This is the pressure tube of a gas-charged car damper, holding oil and nitrogen at up to 65 bar. Measured from its top edge, a rod guide rests on a cone that narrows from 44 to 43 mm starting 17.8 mm down, and a cap with an M45 × 1 thread reaches 9.8 mm in to hold it against 10.9 kN. The guide's O-ring seals in the 43 mm bore below, where two pistons slide on PTFE bands, one of them with an O-ring too. At 329.8 mm a steel closure, 47.5 mm across, is joined gas-tight to the foot. Outside, a mount and lock ring with M50 × 1.5 threads must pass over that joint and stand anywhere from 150 mm down to within 15 mm of the foot. Road salt reaches the outside; 4,000 a year are needed.

I start from drawn S355 tube, which welds well, and hone the bore to 43 mm. The ends are turned to 47.5 mm outside. There the pressurised wall is 2.25 mm, and 65 bar gives 6.5 × 43 / 4.5 = 62 MPa.

The M45 thread leaves 1.25 mm of wall at the top, above the guide's seal. Its 182 mm² carries the 10.9 kN at 60 MPa.

The M50 × 1.5 thread runs from 35 to 316 mm. Below it, the last 12 mm is plain and lies under the thread's root, so a flush weld can pass through the mount. A 1.5 mm bevel there makes half of the weld's vee. The cone that seats the guide also leads the O-rings into the bore. Zinc plating follows welding, with the bore masked.

CAD program (CadQuery, mm):

```python
"""Body, drawn upside down: z runs from its top edge toward the foot."""

import cadquery as cq

CAP_AT = 250.5
CAP_D = 47.5
CAP_FLANGE = 3.5
CAP_THREAD_D = 45
CAP_L = 13.5
BODY_D = 50
THREAD_AT = 289
BODY_AT, BODY_END, BORE, SEAT_BORE = CAP_AT + CAP_FLANGE + 0.2, 584, 43, 44  # monotube with a 43 mm piston
BODY_L = BODY_END - BODY_AT
WELD_LAND, WELD_BEVEL = 12, 1.5  # the foot is turned under the thread's root, so that its weld passes through ring and mount
LEAD_IN = 1
GUIDE_AT = CAP_AT + CAP_L
GUIDE_FLANGE = 8

guide, thread, foot = GUIDE_AT + GUIDE_FLANGE - BODY_AT, THREAD_AT - BODY_AT, BODY_L - WELD_LAND
corners = [  # (diameter, z)
    (SEAT_BORE, 0),
    (CAP_D, 0),
    (CAP_D, thread - 3),
    (BODY_D, thread),
    (BODY_D, foot - 2),
    (CAP_D, foot),
    (CAP_D, BODY_L),
    (BORE, BODY_L),
    (BORE, guide + LEAD_IN),
    (SEAT_BORE, guide),
]

body = (
    cq.Workplane("XZ")
    .polyline([(d / 2, z) for d, z in corners])
    .close()
    .revolve(360, (0, 0, 0), (0, 1, 0))
    .faces("<Z").edges(cq.selectors.RadiusNthSelector(-1)).chamfer(0.3)
    .faces(">Z").edges(cq.selectors.RadiusNthSelector(-1)).chamfer(WELD_BEVEL)
)
cap_bore = cq.Workplane("XY").circle(CAP_THREAD_D / 2).extrude(GUIDE_AT - BODY_AT + 1.5)

result = body.cut(cap_bore)
```
